- Carries the left temple's hinge out from the rim of a pair of metal glasses, and stops the temple when it opens.
- Datum: the outer corner of the rim's front edge, at the split where the rim opens for its lens.
- The rim's front edge is 1 mm wide, inboard of the datum. Its plane runs back 13° going outboard and leans 3° forward going up; the split rises 8° going outboard.
- Above the split, a lock block flush with that edge reaches 2.8 mm outboard and 2 mm up. Below it, the rim's end and a second block must stay free to move. That block reaches as far outboard and 0.9 mm down, and its front is set back 0.25 mm from the edge.
- The temple's butt, 1 mm thick and 3.2 mm high, lies 10.1 mm back and 0.6 mm up, its inner face 4.2 mm outboard.
- The hinge's foot, 3.4 x 3.2 mm, lies in the plane of that inner face, from 2.6 to 6 mm ahead of the butt.
- Pulling the glasses on bends it in plan with 180 N·mm. Opticians adjust it with pliers.
- Sweat; bright finish. 20,000 a year.

One flat wire can reach outward, turn back and end square against the temple, so a bend replaces a joint. The wire is 3.2 mm high, as are the hinge foot and the temple, and 1.5 mm thick. Its inner bend radius is 1 mm.

The weakest place is the end of the milled seat, where 180 N·mm gives about 210 MPa. Eighth-hard 304 stainless yields near 380 MPa, so it survives wear yet still bends under pliers. A 1 mm wire, milled the same, would see over 500 MPa.

The seat is cut to the angle of the rim's edge and takes filler on the rim and the upper block. Below the split a relief goes 0.25 mm deeper, so filler cannot bridge to the moving rim end.

The nose is trimmed level with the rim's inner side and bevelled at 45°. The wire's long edges are rounded 0.35 mm, and the piece is chrome-plated.

The model, in CadQuery:

```python
"""Left end piece. Flat wire, bent back to the hinge. Its seat is brazed on the rim and the upper lock; below the split it stands clear.

The origin lies 0.15 mm behind the brief's datum and 0.64 mm above it; x points outboard, y back, z up."""

from math import atan2, cos, degrees, radians, sin, sqrt, tan
import cadquery as cq

WIDTH = 136
LENS_CENTRE = (35.8, 0, -10.5)
TILT, WRAP = 7, 3  # pantoscopic tilt and face form
BASE_R = 150  # base curve of rims and lenses
RIM_POINTS = [(26.4, 9.5), (21.8, 18.4), (14, 22.5), (-12.5, 21.6), (-19, 18.6), (-26.8, 3.8),
              (-22.7, -11.4), (-14.2, -20.3), (-6.4, -23.5), (18.9, -16.7), (22.7, -11.6)]
RIM_T = 1
RIM_DEPTH = 2.3
SPLIT_GAP = 0.1  # what the rim screw has left to draw shut
END_H, END_EDGE, END_BEND_R, NOSE_LAND, NOSE_FACET = 3.2, 0.35, 1, 0.65, 45
END_T, END_BACK = 1.5, 9
SEAT_DEPTH, SEAT_END = 0.15, 3.1  # the seat for the rim and the upper lock
RELIEF, RELIEF_R = 0.25, 6  # keeps the filler off the rim's free end; the lower lock's own setback keeps it clear where the arc runs out


def rim_section():
    """The plane across the rim at the split: x points into the lens, y to the face, z back along the wire."""
    points = [cq.Vector(x, BASE_R - sqrt(BASE_R**2 - x * x - z * z), z) for x, z in RIM_POINTS]

    def last_heading(heading):
        for start, end in zip(points, points[1:] + points[:1]):
            heading = cq.Edge.makeTangentArc(start, heading, end).tangentAt(1)
        return heading

    to_centre = cq.Vector(0, BASE_R, 0) - points[0]
    upward = cq.Vector(1, 0, 0).cross(to_centre).normalized()
    heading = (upward + last_heading(upward)).normalized()  # the rim's two ends meet without a kink
    return cq.Plane(points[0], heading.cross(to_centre), heading * -1)


lens_place = (cq.Location(LENS_CENTRE)
              * cq.Location((0, 0, 0), (1, 0, 0), TILT)
              * cq.Location((0, 0, 0), (0, 0, 1), WRAP))
# x outward, z up along the rim
split_place = lens_place * cq.Location(rim_section()) * cq.Location((0, 0, 0), (0, 1, 0), 180)
lock_place = split_place * cq.Location((0, -RIM_DEPTH / 2, 0))  # on the rim's front edge
lock_x, lock_y, _ = lock_place.toTuple()[0]
end_place = cq.Location((lock_x, lock_y + SEAT_DEPTH, 0))
end_seat = end_place.inverse * lock_place
seat_y = cq.Plane(end_seat).yDir
END_SWEEP = degrees(atan2(-seat_y.x, seat_y.y))
END_REACH = WIDTH / 2 - END_T - lock_x
END_LENGTH = END_REACH * tan(radians(END_SWEEP)) + END_BACK


def end_path():
    """The middle of the end piece's wire, from the butt round to the rim."""
    inset = END_T / 2
    sweep = radians(END_SWEEP)
    half_turn = tan(radians(45 - END_SWEEP / 2))
    corner = cq.Vector(END_REACH + inset, END_LENGTH - END_BACK - inset * half_turn, 0)
    along = cq.Vector(cos(sweep), sin(sweep), 0)
    nose = along * (-1.5 * RIM_T) + cq.Vector(sin(sweep), -cos(sweep), 0) * inset
    trim = (END_BEND_R + inset) * half_turn
    bend_end = corner - along * trim
    return (
        cq.Workplane("XY")
        .moveTo(corner.x, END_LENGTH)
        .lineTo(corner.x, corner.y + trim)
        .tangentArcPoint((bend_end.x, bend_end.y), relative=False)
        .lineTo(nose.x, nose.y)
    )


seat = cq.Plane(end_seat * cq.Location((0, 0, 0), (1, 0, 0), 90))
wire_section = cq.Sketch().rect(END_T, END_H).vertices().fillet(END_EDGE)
end = (
    cq.Workplane(cq.Plane((END_REACH + END_T / 2, END_LENGTH, 0), (1, 0, 0), (0, -1, 0)))
    .placeSketch(wire_section)
    .sweep(end_path())
)

end = end.cut(cq.Workplane(seat).rect(2 * SEAT_END, 2 * END_H).extrude(-END_T))
end = end.cut(
    cq.Workplane(seat)
    .workplane(offset=RELIEF)
    .moveTo(-RIM_T / 2, SPLIT_GAP - RELIEF_R)
    .circle(RELIEF_R)
    .extrude(-END_T)
)

# the nose: a square land and a facet in front of it
end = end.cut(
    cq.Workplane(cq.Plane(end_seat))
    .polyline([
        (-RIM_T, END_T),
        (-RIM_T, -NOSE_LAND),
        (-RIM_T + END_T * tan(radians(NOSE_FACET)), -NOSE_LAND - END_T),
        (-RIM_T - 2 * END_T, -NOSE_LAND - END_T),
        (-RIM_T - 2 * END_T, END_T),
    ])
    .close()
    .extrude(END_H, both=True)
)

result = end
```
